Two uprights hold a ball nut at a fixed height inside a lifting column, and this is one of them. It stands on a 12 mm foot plate and carries a 12 mm yoke whose underside is 552 mm above that plate's top. An M8 screw fastens it on its axis at each end, 25 mm long and through the plate. The nut presses down midway between the uprights with up to 4.4 kN, and nothing braces the yoke sideways. A moving plate passes along the part through a 17 mm hole, and a sleeve with a bore of 16.4 mm sits round its foot. The yearly need is 300.

This is a strut, so buckling decides its diameter. Each post takes 2.2 kN, and since nothing braces the yoke I treat the post as fixed at the foot and free at the top.

A 16 mm bar then buckles at π² × 210,000 × 3217 / (2 × 552)² = 5.5 kN, 2.5 times the load. A 12 mm bar would give way at 1.7 kN. The plain compressive stress in 16 mm is only 11 MPa. The sleeve and the moving plate's hole allow no more than this size.

Bright S235 bar comes straight and to size, so its outside stays as it is. It is sawn a little long; a lathe then faces both ends to 552 mm, square within 0.01 mm, and drills and taps them. A sawn end won't do: 0.1 mm out of square across 16 mm leans the top by 3.5 mm, and the moving plate's hole leaves only 0.5 mm all round. Each end has an M8 thread 16 mm deep; the screw passes 12 mm of plate and uses 13 mm of it. Zinc plating keeps rust off the bar.

The part in FreeCAD (millimetres):

```python
"""Post."""

import FreeCAD as App
import Part
from FreeCAD import Vector
from math import radians, tan

DECK_Z = 135
SEAT_T = 20
STAGE_STROKE, OVERRUN = 450, 6  # past its end switches a stage has 125 ms of travel before its stops
LIFT_PLATE_T = 12
COLUMN_Z = DECK_Z + SEAT_T + LIFT_PLATE_T
GEAR_ROOM = 62
SUPPORT = dict(flats=68, d=85, h=22, body=57, depth=30, circle=70, ring=28)  # FK20 bearing unit
DRIVE_Z = COLUMN_Z + GEAR_ROOM + LIFT_PLATE_T  # top of the drive plate
YOKE_Z = DRIVE_Z + SUPPORT["h"] + STAGE_STROKE + OVERRUN
POST_D = 16
POST_THREAD = 16
G18 = 9.73  # ISO 228 G1/8
PITCH = {2: 0.4, 2.5: 0.45, 3: 0.5, 4: 0.7, 5: 0.8, 6: 1, 8: 1.25, 10: 1.5, 12: 1.75, 16: 2, 20: 1.5, G18: 0.907}
TAP_DRILL = {3: 2.5, 4: 3.3, 5: 4.2, 6: 5, 8: 6.8, 12: 10.2, 16: 14, 20: 18.5, G18: 8.8}
DOWN = Vector(0, 0, -1)


def tapped_hole(d, depth):
    """A blind thread, down from the origin; the drill goes three pitches deeper."""
    r, floor = TAP_DRILL[d] / 2, -depth - 3 * PITCH[d]
    thread = Part.makeCylinder(d / 2, depth, Vector(0, 0, 0), DOWN)
    drill = Part.makeCylinder(r, -floor, Vector(0, 0, 0), DOWN)
    tip = Part.makeCone(r, 0, r * tan(radians(31)), Vector(0, 0, floor), DOWN)
    return thread.multiFuse([drill, tip]).removeSplitter()


post = Part.makeCylinder(POST_D / 2, YOKE_Z - COLUMN_Z)
hole = tapped_hole(8, POST_THREAD)
post = post.cut(hole.rotated(Vector(0, 0, 0), Vector(1, 0, 0), 180))
post = post.cut(hole.translated(Vector(0, 0, YOKE_Z - COLUMN_Z)))

result = post.removeSplitter()
Part.show(result)
```
